Six leads leave a servomotor through the middle of a connector whose elbow can be turned by hand through 330 degrees, and that twist must not reach the windings they come from. The piece sits in the connector's fixed base, in a straight round bore of 16.5 mm, with 5 mm from the mounting seat up to the turning part; the leads, four of 1.5 mm and two of 1.2 mm for the brake, stand in a hollow ring round the bore's axis, 4.6 mm across the thick ones. It is warm in there, up to about 100 °C, and 20,000 pieces a year are pushed in by hand.

The piece has to grip twice, the base outside and the bundle inside, without cutting into insulation. Soft silicone does that and stands 100 °C.

The outside is 16.9 mm, so the 16.5 mm bore squeezes it by 0.4 mm and friction holds it with no groove or clip. The hole is 3.8 mm, 0.8 mm under the ring across its thick leads, and the base's squeeze narrows it by about 0.3 mm more, to 3.5 mm. It is that small because the leads needn't keep their ring: the brake leads reach only 4.3 mm across, and all six can close up into the hollow middle to about 4.2 mm. A hole of 4.4 mm, 0.2 mm under the ring, would be about 4.05 mm in the base. The 0.15 mm of grip then left is less than a die-cut hole can stray, about 0.25 mm, and in a wide one the leads would lie loose, so that the twist got past to the windings. The 3.8 mm hole squeezes even the closed bundle by about 0.7 mm, and one cut 0.25 mm too wide still does so by over 0.4 mm. So the leads are held on the swivel's axis, where turning twists them and hardly pulls.

At 3 mm thick it stays 2 mm below the turning part, so the elbow can't drag it round.

A disc with one hole needs no mould. It is die-cut from 3 mm sheet.

CAD program (FreeCAD, mm):

```python
"""Power grommet."""

import FreeCAD as App
import Part
from FreeCAD import Vector

NECK_BORE_R = 8.25
POWER_BUNDLE_R, POWER_LEAD_D = 1.55, 1.5
GROMMET_T, GROMMET_GRIP = 3, 0.4  # squeeze in the base
POWER_BUNDLE_GRIP = 0.8  # under the leads' ring; the power leads can close up by 0.4 into its hollow middle
GROMMET_D = 2 * NECK_BORE_R + GROMMET_GRIP
POWER_GROMMET_BORE = 2 * POWER_BUNDLE_R + POWER_LEAD_D - POWER_BUNDLE_GRIP
bore_d = POWER_GROMMET_BORE

washer = Part.makeCylinder(GROMMET_D / 2, GROMMET_T)
washer = washer.cut(Part.makeCylinder(bore_d / 2, GROMMET_T + 2, Vector(0, 0, -1)))

result = washer
Part.show(result)
```
